This is the body of a toy's hand-sized piston pump, drawing from below and spraying to the left. The datum is where bore and outlet axes cross. A soft piston lip, 6.4 mm free diameter, strokes 7 mm and reaches down to 2 mm above it; the plunger is 5.7 mm across. The case has two slots 24.5 mm up, 6.3 mm high and 5.5 to 9.1 mm either side, a 6.6 mm saddle 11.7 mm left, and a 7 mm slot, open to the rear until the case is shut, through a wall that ends 37 mm left. Below, a bottle cap's collar starts 10.5 mm down with an 11.7 x 1.9 mm keyway and grips 7.5 mm diameter 29.5 mm down. A soft 4 mm tube plugs in from below, a nozzle with a 1 in 10 tapered stem, 3.9 mm at its tip, from the left. It houses two 3 mm valve balls, each kept by a 3.8 mm sleeve. It must hold 2 bar. 100,000 a year.

A T-shaped PP moulding puts both axes in one parting plane, so three straight core pins form every passage. PP stands constant wetting and can be staked with a hot pin.

The bore is 6 mm with 2 mm walls; 2 bar makes only 0.4 MPa. It is straight where the lip runs and opens toward the top, to let the core go and the lip in.

Each valve has a 2.2 mm throat, a 45 degree seat for the ball and a 3.4 mm chamber. The close chamber lets air move the ball when the pump is dry. Behind it a step to 3.8 mm locates the sleeve, and the wall is then pushed in 0.6 mm from both sides to keep it there.

Wings near the top drop into the case's slots and take the piston's push. Two keys lower down hold the bottle cap square. The tube's socket is 3.7 mm, with a 2 mm funnel and 7 mm of grip; the outlet ends in a 1 in 10 cone for the nozzle.

The part in OpenSCAD (millimetres):

```openscad
// Cylinder. The origin is on the bore's axis, 54.5 mm below the datum; z is up and -x is left.

$fn = 96;
eps = 0.01;

WALL = 1.5;
SIDES = [1, -1];
ARM_Z = 54.5;
STROKE = 7;
BORE = 6;
CYLINDER_D = 10;
CYLINDER_Z = [44, 84];
FOOT_D = 7.6;
FOOT_Z = 20;
BRANCH_D = 6.6;
OUTLET_D = 7.6;
OUTLET_X = [-38.4, -44.5];
// a funnel, then a grip that squeezes the tube by a fifth of its wall
TUBE_SOCKET_D = 3.7;
TUBE_IN = 9;
TUBE_LEAD = 2;
// the valves
PORT_D = 3.8;
CHAMBER_D = 3.4;
THROAT_D = 2.2;
BALL_D = 3;
BALL_LIFT = 0.5;
// where the throats open into their seats
INLET_SEAT_Z = 31.5;
OUTLET_SEAT_X = -21.5;
// too long to tumble in the bore
RETAINER_L = 5.5;
RETAINER_BORE = 2;
PRONG_L = 1.4;
// a hot pin pushes the wall in behind each retainer, from both sides
STAKE_D = 1.6;
STAKE_H = 0.6;
WING_Z = 79;
WING_L = 6;
WING_X = 7.8;
WING_T = 1.5;
KEY_X = 5.6;
KEY_L = 4;
PLUNGER_Z = [67.5, 90];
LIP_L = 4;
NOZZLE_TAPER = 0.1;
TAPER_L = 5;
BALL_SEAT = BALL_D / sqrt(2) - THROAT_D / 2;
RETAINER_AT = BALL_SEAT + BALL_LIFT + sqrt(pow(BALL_D, 2) - pow(RETAINER_BORE, 2)) / 2;

// A round post along y, from root to top.
module post(x, z, d, root, top) {
    translate([x, (root + top) / 2, z])
        rotate([90, 0, 0])
            cylinder(d = d, h = abs(top - root), center = true);
}

// A round along x.
module rod(z, d, x0, x1) {
    translate([(x0 + x1) / 2, 0, z])
        rotate([0, 90, 0])
            cylinder(d = d, h = abs(x1 - x0), center = true);
}

// Half section [r, place] of a passage: the throat, a 45 degree seat, the ball's chamber,
// the retainer's step, and the port that runs to end.
function valve_way(mouth, seat, end) =
    let (way = sign(end - seat),
         step = seat + way * (RETAINER_AT + PRONG_L))
    [
        [0, mouth],
        [THROAT_D / 2 - abs(seat - mouth) * tan(0.5), mouth],
        [THROAT_D / 2, seat],
        [CHAMBER_D / 2, seat + way * (CHAMBER_D - THROAT_D) / 2],
        [CHAMBER_D / 2, step],
        [PORT_D / 2, step],
        [PORT_D / 2, end]
    ];

// The socket for the tube, under the inlet valve.
module inlet_way() {
    rotate_extrude()
        polygon([
            [0, FOOT_Z - eps],
            [TUBE_SOCKET_D / 2 + 0.5, FOOT_Z - eps],
            [TUBE_SOCKET_D / 2 + 0.5, FOOT_Z],
            [TUBE_SOCKET_D / 2, FOOT_Z + TUBE_LEAD],
            [TUBE_SOCKET_D / 2, FOOT_Z + TUBE_IN],
            [THROAT_D / 2 + 0.1, FOOT_Z + TUBE_IN],
            [THROAT_D / 2, INLET_SEAT_Z - 2],
            [0, INLET_SEAT_Z - 2]
        ]);
}

// The inlet valve's seat and chamber, and the bore: straight where the piston seals, opening above.
module bore_way() {
    floor_z = CYLINDER_Z[0] + WALL;
    sealed = PLUNGER_Z[0];
    rotate_extrude()
        polygon(concat(
            valve_way(INLET_SEAT_Z - 2 - eps, INLET_SEAT_Z, floor_z - 0.4),
            [
                [PORT_D / 2 + 0.4, floor_z],
                [BORE / 2 - 0.15, floor_z],
                [BORE / 2, sealed - LIP_L - STROKE - 0.5],
                [BORE / 2, sealed],
                [BORE / 2 + 0.16, CYLINDER_Z[1] - 0.6],
                [BORE / 2 + 0.5, CYLINDER_Z[1]],
                [BORE / 2 + 0.5, CYLINDER_Z[1] + eps],
                [0, CYLINDER_Z[1] + eps]
            ]));
}

// The branch's passage, the outlet valve's seat and chamber, and the socket for the nozzle.
module outlet_way() {
    mouth_r = (PORT_D + TAPER_L * NOZZLE_TAPER) / 2;
    translate([0, 0, ARM_Z])
        rotate([0, 90, 0])
            rotate_extrude()
                polygon(concat(
                    valve_way(0, OUTLET_SEAT_X, OUTLET_X[1] + TAPER_L),
                    [
                        [mouth_r, OUTLET_X[1]],
                        [mouth_r, OUTLET_X[1] - eps],
                        [0, OUTLET_X[1] - eps]
                    ]));
}

// The T-shaped pump body, about its own bore.
module cylinder_as_moulded() {
    difference() {
        union() {
            rotate_extrude()
                polygon([
                    [0, FOOT_Z],
                    [FOOT_D / 2 - 0.4, FOOT_Z],
                    [FOOT_D / 2, FOOT_Z + 0.6],
                    [FOOT_D / 2, CYLINDER_Z[0]],
                    [CYLINDER_D / 2, CYLINDER_Z[0]],
                    [CYLINDER_D / 2, CYLINDER_Z[1]],
                    [0, CYLINDER_Z[1]]
                ]);
            rod(ARM_Z, BRANCH_D, 0, OUTLET_X[0] - eps);
            rod(ARM_Z, OUTLET_D, OUTLET_X[0], OUTLET_X[1]);
            translate([0, 0, WING_Z])
                cube([2 * WING_X, WING_T, WING_L], center = true);
            translate([0, 0, CYLINDER_Z[0] - KEY_L / 2])
                cube([2 * KEY_X, WING_T, KEY_L], center = true);
        }
        inlet_way();
        bore_way();
        outlet_way();
    }
}

// The pump body with both valves staked in.
module make_cylinder() {
    behind = RETAINER_AT + PRONG_L + RETAINER_L + STAKE_D / 2;
    stakes = [  // x, z, d
        [0, INLET_SEAT_Z + behind, FOOT_D],
        [OUTLET_SEAT_X - behind, ARM_Z, BRANCH_D]
    ];
    difference() {
        union() {
            cylinder_as_moulded();
            for (p = stakes, s = SIDES)
                post(p[0], p[1], STAKE_D, s * (PORT_D / 2 + 0.2), s * (PORT_D / 2 - STAKE_H));
        }
        for (p = stakes, s = SIDES)
            post(p[0], p[1], STAKE_D, s * p[2], s * (p[2] / 2 - STAKE_H));
    }
}

make_cylinder();
```
